- Closes a fume hood's rear, in front of the window's moving counterweight.
- Datum, in mm: x from centre, y forward from the side walls' rear faces, z up from the cabinet.
- Walls: rear flanges begin at x ±502. 4.2 screws at x ±514, z 55/935; weight guides share that line at z 195/495/795.
- Chamber lining: its rear face is at y 23.
- Roof: underside z 990, one 4.2 screw at x 0, y 10.
- Weight: 990.6 wide, y 5 to 10, with rope ends standing 8.6 further forward. Window shut, their screws (x ±476) and two M5 transport threads (x ±380) are at z 840.3 and need access from the front.
- Pulleys: 54 diameter, 6 thick, 2 mm rope; x ±476, y 36.5, z 955. One may pull 84 N forward and 84 N down.
- Ceiling beam on the front, z 695: 70 N.
- Wiped with detergent. 600 yearly.

This panel has to leave a channel for the weight and still close the hood, so it is a shallow tray open to the rear. It is 1.2 mm DC01, laser cut and folded. Ceiling beam and pulley brackets are welded on before powder coating.

- **Tray:** 1000 mm wide, it passes between the wall flanges with 2 mm a side. Its front face lies at y 23, against the lining. That leaves 3.2 mm between sheet and rope-end screws.
- **Edges:** the side flanges turn outward over the walls, and these lips run 10.8 mm past the screw line. Top and bottom fold back 23 mm; the top one takes the roof's screw.
- **Pulley slots:** 9 x 49 mm. The pulley's rim dips through with about 1 mm left at each end, so a 2 mm rope cannot climb out of its groove.
- **Access:** 20 mm holes let a key reach the rope ends. Holes of 6.6 mm pass the M5 screws that lock the weight for transport.

The model, in CadQuery:

```python
"""Hood back, lying on its front face.

x runs from the centre, y up from mid-height (z 495 in the brief),
z rearward from the front face (y 23 in the brief).
"""

import cadquery as cq

W, D, H = 1200, 620, 1800
T = 1.2  # all steel panels; every bend has an inside radius of one thickness
SIDES = (-1, 1)
PILOT, CLEAR = 3.2, 4.5  # for the 4.2 tapping screws
BASE = 810
POST = 100
OPEN = W / 2 - POST
HOOD_H = H - BASE
HOOD_Z = (H + BASE) / 2
PANEL_Z = 1403
BUMPER_H = 18
BACK_Y = 597
SLAB = 12.7
RIM_Z = BASE + 2 * SLAB
SASH_Z = 1187
HANDLE_H = 41
SHUT, RAISED = RIM_Z + BUMPER_H - SASH_Z, PANEL_Z - BUMPER_H - HANDLE_H - SASH_Z  # raised, the sash stands 111 above the walls and needs that headroom
PULLEY_T = 6
REAR_PULLEY_Z = 1765
KEEPER = 49
WEIGHT_H = 220
EYE_X = 476
WEIGHT_Z = HOOD_Z + (SHUT + RAISED) / 2

depth = D - BACK_Y
top = depth + T
side = OPEN - T  # inner face of the side walls
tip = side + 26  # outer edge of the side lips
end = HOOD_H / 2

# floor, side walls and the lips turned out from them
hat = (
    cq.Workplane("XZ")
    .polyline([
        (-OPEN, 0), (OPEN, 0), (OPEN, depth), (tip, depth), (tip, top), (side, top),
        (side, T), (-side, T), (-side, top), (-tip, top), (-tip, depth), (-OPEN, depth),
    ])
    .close()
    .extrude(end - 2 * T, both=True)
)
hat = hat.edges("|Y").filter(
    lambda e: abs(e.Center().x) < OPEN + T and T / 2 < e.Center().z < top - T / 2
).fillet(T)
hat = hat.edges("|Y").filter(
    lambda e: abs(e.Center().x) < OPEN + T and not T / 2 < e.Center().z < top - T / 2
).fillet(2 * T)

# floor and the plain flanges at the upper and lower ends
channel = (
    cq.Workplane("YZ")
    .polyline([
        (-end, 0), (end, 0), (end, depth), (end - T, depth),
        (end - T, T), (-end + T, T), (-end + T, depth), (-end, depth),
    ])
    .close()
    .extrude(OPEN - 2 * T, both=True)
)
channel = channel.edges("|X").filter(lambda e: T / 2 < e.Center().z < 2 * T).fillet(T)
channel = channel.edges("|X").filter(lambda e: e.Center().z < T / 2).fillet(2 * T)

screws = [(s * (OPEN + 14), dz) for s in SIDES for dz in (-440, -300, 0, 300, 440)]
pulleys = [(s * EYE_X, REAR_PULLEY_Z - HOOD_Z) for s in SIDES]
eye_y = WEIGHT_Z + WEIGHT_H / 2 - 10 - SHUT - HOOD_Z

back = (
    hat.union(channel)
    .copyWorkplane(cq.Workplane("XY", origin=(0, 0, top)))
    .pushPoints(screws)
    .hole(CLEAR)
    .pushPoints(pulleys)
    .rect(PULLEY_T + 3, KEEPER)
    .cutBlind(-2 * depth)
)
for x, d in ((EYE_X, 20), (380, 6.6)):  # with the sash shut a key reaches the rope ends here, and two M5 screws lock the weight for transport
    back = back.pushPoints([(s * x, eye_y) for s in SIDES]).hole(d)

# ridge screw in the upper flange
back = back.cut(cq.Workplane("XZ", origin=(0, end + 1, 13)).circle(PILOT / 2).extrude(10))

result = back
```
